The pedals of a driving simulator stand in an open-ended sheet-steel box. The end toward the driver's heels needs closing.

Side view, measured from the underside of the box's floor, 10 mm ahead of its rear edge, x forward, z up:

- The box is 210 mm wide over its 2 mm side walls. Their rear edges slope from (-10, 8) to (25, 95).
- A guide rail 15 mm wide is later screwed flat to the outside of each side wall. Its middle is at z = 52 and its rear end at x = 8.
- Nothing else supports the closure. Pedal levers move behind it, so it must not reach into the box.
- A heel may kick it with 150 N at the middle.
- The box is welded and coated black afterwards; shoes rub on it.
- One per simulator, 12 a year.

The side walls' sloping edges set the size: 94 mm along the slope by the full 210 mm of the box's width. The plate lies on those edges from outside, so it takes no room from the levers and can be welded along its ends where a torch reaches. The rear ends of the guide rails lie over part of that seam, so the weld is ground flush from z = 40 to 65 before they go on.

Thickness is the real choice. A heel's 150 N at mid-width gives 150 × 210 / 4 = 7.9 N·m. On a 2 mm sheet, 94 mm deep, that is about 126 MPa, just under the 140 MPa at which the softest DC01 yields. At 1.5 mm it would be 224 MPa and could dent. 2 mm also equals the side walls, which makes the weld easy to balance.

It is a flat laser-cut blank with 2 mm corner radii and no bends. It starts 8 mm above the box's underside, so a narrow slot stays open below it.

The part in build123d (millimetres):

```python
"""Heel plate, lying flat: x runs up the slope from its lower edge, y across the box, and z out of the box toward the heels."""

import math
from build123d import *

PEDAL_BOX = (300, 105, 95)
PEDAL_BOX_T = 2


def outline(corners):
    """A face through corners (x, y) or (x, y, radius)."""
    with BuildSketch(mode=Mode.PRIVATE) as shape:
        turn = sum(a[0] * b[1] - a[1] * b[0] for a, b in zip(corners, [*corners[1:], corners[0]]))
        Polygon(*(c[:2] for c in (corners if turn > 0 else corners[::-1])), align=None)
        for x, y, *radius in corners:
            if radius:
                fillet(shape.vertices().sort_by_distance((x, y, 0))[0], radius[0])
    return shape.sketch


def plate(corners, thickness, z=0):
    extrude(Pos(0, 0, z) * outline(corners), thickness, dir=(0, 0, 1))


def oblong(x0, x1, y0, y1, *radius):
    return [(x, y, *radius) for x, y in ((x0, y0), (x1, y0), (x1, y1), (x0, y1))]


BOX_L, BOX_SIDE, BOX_WALL = PEDAL_BOX
HEEL = ((-10, 2 * PEDAL_BOX_T + 4), (25, BOX_WALL))

with BuildPart() as part:
    plate(oblong(0, math.dist(*HEEL), -BOX_SIDE, BOX_SIDE, 2), PEDAL_BOX_T)

result = part.part
```
